On each side of a robot's head, this part ties the loose outer shell to the inner frame and takes a snap-in cover.

Heights are outward from the frame's posts, on the ear's axis.
- Posts: two M3 threads, 25 mm ahead of the axis and 11 mm above and below it.
- Shell: a 74.5 mm hole, its wall at heights 14.2 to 17.3. The part goes in through this hole and holds the shell by its edge.
- Cover: 74 mm across, with a 70 mm spigot that enters by 2 mm, resting at height 16.3. It has three hooks 14 mm wide, one at the back and two 115° from it. They stand 32 mm from the axis, catch level with the posts' faces, and spring inward by 0.8 mm.
- A lamp's socket comes down to height 3.4. Its lead and plug need a 25 mm way through the middle.
- Pulling the cover off takes about 100 N.
- 200 a year, the same for left and right.

Shell, cover and frame meet here, so one shallow cup does three jobs. It is printed in PA12, which suits its narrow slots and needs no tool for 200 a year.

The outside is 74 mm, 0.25 mm clear all round in the shell's hole. The rim is 16.3 mm high and so covers 2 mm of the shell's edge. The wall is 1.6 mm and leaves 70.8 mm inside for the cover's spigot. Prints of this size vary by about 0.3 mm either way, and the cover is printed too. The largest cup, 74.3 mm outside, still has 0.2 mm of play across in the hole. The smallest, 70.5 mm inside, has as much round the largest spigot, 70.3 mm. With only 0.2 mm of play in the hole and 0.3 mm round the spigot to start from, some cups would bind and need sanding. In return the shell sits more loosely: on the smallest cup it can shift by 0.4 mm each way.

The floor is 3 mm thick and lies on the posts, under two M3 screws. It ends 0.4 mm below the lamp's socket. Three slots, 15 x 3.5 mm, let the hooks through with room to spring inward, and their barbs catch under the floor. The cover then hides the screws. A 30 mm opening in the middle passes the lead and its plug.

The model, in build123d:

```python
"""Ear cup. Goes in through the shell's ear, onto the frame's posts; the cover's hooks catch under its floor.

z points outward on the ear's axis, and x to the back; the posts' faces, from which the brief counts heights, lie at z = 102.
"""

from build123d import *

BOND = 0.2
PIVOT_FLANGE = 30
HEAD_WALL = 3
EAR_R = 37
EAR_GAP = 0.25
CUP_RIM, CUP_WALL = 118.3, 1.6  # a cup under each ear holds the shell
CUP_PLAY = 0.5  # across, in the shell's hole; prints vary by 0.3 either way
EAR_FLOOR, EAR_SCREW, EAR_HOOK_R, EAR_HOOK_ANGLES = 102, (-25, 11), 32, (0, 115, -115)
HOOK_W = 14
HOOK_T = 2.3
BARB = 0.8
CLEAR = {2: 2.4, 3: 3.4, 4: 4.5, 5: 5.5, 6: 6.6}
UP, DOWN = (Align.CENTER, Align.CENTER, Align.MIN), (Align.CENTER, Align.CENTER, Align.MAX)
SIDES = (-1, 1)  # the two screws, above and below the axis


def bore(places, d, depth):
    """Holes in the part being built, from each place down its z axis."""
    with Locations(*places):
        Cylinder(d / 2, depth, align=DOWN, mode=Mode.SUBTRACT)


def on(z, points):
    return [Pos(x, y, z) for x, y in points]


def outline(points):
    """A face through (u, v) or (u, v, corner radius)."""
    with BuildSketch() as sketch:
        Polygon(*[p[:2] for p in points], align=None)
        for p in points:
            if len(p) > 2 and p[2]:
                fillet(sketch.vertices().sort_by_distance((*p[:2], 0))[0], p[2])
    return sketch.sketch


def turned(profile):
    """A solid of revolution about z through (radius, z)."""
    with BuildPart() as solid:
        with BuildSketch(Plane.XZ):
            add(outline(profile))
        revolve(axis=Axis.Z)
    return solid.part


def ear_hooks():
    return [Rot(0, 0, a - 90) * Pos(0, EAR_HOOK_R, EAR_FLOOR - BOND / 2) for a in EAR_HOOK_ANGLES]


r, floor_top, opening = EAR_R + EAR_GAP - CUP_PLAY / 2, EAR_FLOOR + HEAD_WALL, PIVOT_FLANGE / 2
with BuildPart() as cup:
    add(turned([(opening, EAR_FLOOR), (r - 1, EAR_FLOOR), (r, EAR_FLOOR + 1), (r, CUP_RIM), (r - CUP_WALL, CUP_RIM), (r - CUP_WALL, floor_top), (opening, floor_top)]))
    bore(on(floor_top, [(EAR_SCREW[0], s * EAR_SCREW[1]) for s in SIDES]), CLEAR[3], HEAD_WALL)
    with Locations(*[at * Pos(0, -HOOK_T / 2 - BARB / 2) for at in ear_hooks()]):
        Box(HOOK_W + 1, HOOK_T + BARB + 0.4, HEAD_WALL + 1, align=UP, mode=Mode.SUBTRACT)

result = cup.part
```
